This piece lifts off with an isolator's cover and carries the lever's ±25° to a switch paddle, with 6.3 N m if a contact welds; it sits on the spindle's 11.8 mm end, 14.1 mm below the cover's face, which has four 2.7 mm slots from 3.3 mm radius outward, 3.8 mm deep, and takes a 3.5 mm screw; the spindle's bearing ends 10.2 mm below the face. The paddle, 4.5 mm thick and 17.7 mm long, tilts 28° each way about a shaft 35 mm below the face that points away from the spindle, and needs about 32° of free way; its middle is 22.5 mm from the spindle, between walls 13 mm apart and 31 mm long that rise from a floor 24 mm below the face to 14.2 mm. Behind the spindle a 0.6 mm leaf, 8 to 16 mm below the face in seats open downwards, has a 30° hump, its crest 11.4 mm from the spindle, that must throw the lever to either end; yearly need 100,000, at −25 to +40 °C.

Two pegs astride the paddle give it free way, and let the cover lift straight off. Glass-filled nylon, PA6-GF30 V0, is moulded for its strength.

- **Pegs.** They are 4.5 mm thick, 26 mm from the spindle and 17.6 mm apart, which leaves the paddle 32°. Their rounded ends stop 1.2 mm above the floor.
- **Rim.** A welded contact puts 6.3 N m / 26 mm = 242 N on one peg, 7.1 mm below the plate. Alone, its root would see 242 × 7.1 / 9.7 mm³, about 180 MPa, too much for damp nylon. So a rim 3 mm thick and 7 mm deep backs each peg on the side it is pushed towards.
- **Hub.** Four 2.6 mm keys fill the spindle's slots, and a 3.9 mm hole passes the screw.
- **Tail.** A nose of 1 mm radius, centred 14.5 mm behind the spindle, rides over the leaf's hump. A lip 0.3 mm below the leaf keeps it in its seats.

CAD program (CadQuery, mm):

```python
"""Fork."""

from math import asin, cos, degrees, radians, sin, sqrt, tan
import cadquery as cq

DRAFT = 0.5
PLAY = 0.15
EDGE_R = 0.5
SEAM = 46.5
COVER_H = 27.5
FACE = SEAM + COVER_H
SWING = 25
SPINDLE_D = 12
BEARING_FOOT = -10.2
FORK_R, FORK_HALF_W, FORK_HEEL, FORK_T, NOTCH_D, NOTCH_Y = 28.5, 24.5, 8.6, 3, 14, 18.5
FORK_TOP, FORK_RIM_T, FORK_RIM_H = BEARING_FOOT - 0.2, 3, 7
FORK_HUB_D, FORK_HUB_Z, SPINDLE_END = 16, FORK_TOP - 5.2, FORK_TOP - 3.7
KEY_W, KEY_ROOT = 2.6, 3.3  # four keys of the fork lie in the spindle's end
PEG_D, PEG_R, PEG_Z, PEG_GAP = 4.5, 26, -20.5, 0.2
DETENT_R, DETENT_NOSE, LIP_W, LIP_L, LIP_T = 14.5, 1, 6, 18.5, 2
LEAF_Z = -16
MODULE_Z = 39
PADDLE_T = 4.5
THROW = 28
FIX_HOLE = 3.9
PEG_REACH = ((FACE + PEG_Z - MODULE_Z) * sin(radians(THROW)) - (PADDLE_T + PEG_D) / 2 - PEG_GAP) / cos(radians(THROW))
PEG_ANGLE = SWING - degrees(asin(PEG_REACH / PEG_R))
MIDDLE = [(0, 0)]


def lean(height, draft=DRAFT):
    """How far a drafted face leans over its height."""
    return abs(height) * tan(radians(draft))


def drafted(outline, z0, z1, draft=DRAFT):
    """Extrudes an outline from z0, where it is widest, to z1."""
    return cq.Workplane("XY", origin=(0, 0, z0)).placeSketch(outline).extrude(z1 - z0, taper=draft)


def block(length, width, z0, z1, at, r, draft=DRAFT):
    """Drafted rectangular pads or pockets."""
    plan = cq.Sketch().push(at).rect(length, width).reset().vertices().fillet(r).reset()
    return drafted(plan, z0, z1, draft)


def boss(d, z0, z1, at=MIDDLE, draft=DRAFT):
    """Drafted round bosses or holes."""
    return drafted(cq.Sketch().push(at).circle(d / 2).reset(), z0, z1, draft)


corner_y, under = sqrt(FORK_R**2 - FORK_HALF_W**2), FORK_TOP - FORK_T
peg_x, lip_z = PEG_R * sin(radians(PEG_ANGLE)), LEAF_Z - 2 * PLAY
pegs = [(side * peg_x, PEG_R * cos(radians(PEG_ANGLE))) for side in (-1, 1)]

# they straddle the paddle
fork = (
    boss(PEG_D + 2 * lean(PEG_Z - under), under, PEG_Z - PEG_D / 2, pegs)
    .faces("<Z")
    .edges()
    .fillet(PEG_D / 2 - 0.1)
)

plate = (
    cq.Workplane("XY", origin=(0, 0, FORK_TOP))
    .moveTo(FORK_HALF_W, corner_y)
    .lineTo(3.5, -FORK_HEEL)
    .lineTo(-3.5, -FORK_HEEL)
    .lineTo(-FORK_HALF_W, corner_y)
    .threePointArc((0, FORK_R), (FORK_HALF_W, corner_y))
    .close()
    .extrude(-FORK_T)
    .moveTo(0, NOTCH_Y)
    .circle(NOTCH_D / 2)
    .cutBlind(-FORK_T)
    .moveTo(0, NOTCH_Y + FORK_R / 2)
    .rect(2 * peg_x - PEG_D - 0.5, FORK_R)
    .cutBlind(-FORK_T)
    .edges("|Z")
    .filter(lambda e: e.Center().y > 0 and abs(e.Center().y - NOTCH_Y) > 1)
    .fillet(1)
)

# a rim along the arc backs each peg
rim = (
    cq.Sketch()
    .circle(FORK_R)
    .circle(FORK_R - FORK_RIM_T, mode="s")
    .push([(0, corner_y + 1 + FORK_R / 2)])
    .rect(2 * FORK_R, FORK_R, mode="i")
    .reset()
    .rect(2 * peg_x + 1, 3 * FORK_R, mode="s")
)
fork = (
    fork.union(plate)
    .union(drafted(rim, under, under - FORK_RIM_H))
    .union(boss(FORK_HUB_D, under, FORK_HUB_Z, draft=20))
)

# The tail, with a lip that keeps the leaf in its seats
nose = (0, -DETENT_R - DETENT_NOSE / sin(radians(10)))
tail = (
    cq.Sketch()
    .polygon([nose, (2.4, -6.7), (-2.4, -6.7), nose])
    .vertices("<Y")
    .fillet(DETENT_NOSE)
    .reset()
)
fork = fork.union(drafted(tail, lip_z, FORK_TOP)).union(
    block(LIP_W, LIP_L - FORK_HEEL, lip_z, lip_z - LIP_T, [(0, -(LIP_L + FORK_HEEL) / 2)], r=EDGE_R)
)

keys = (
    cq.Workplane("XY")
    .polarArray(KEY_ROOT + SPINDLE_D / 4, 0, 360, 4)
    .rect(SPINDLE_D / 2 - 0.2, KEY_W)
    .extrude(SPINDLE_END)
)
spindle = cq.Workplane("XY").circle(SPINDLE_D / 2 - 0.05).extrude(SPINDLE_END).cut(keys)
fork = fork.cut(spindle)
fork = fork.cut(boss(FIX_HOLE, SPINDLE_END, FORK_HUB_Z))  # for the screw into the spindle

result = fork
```
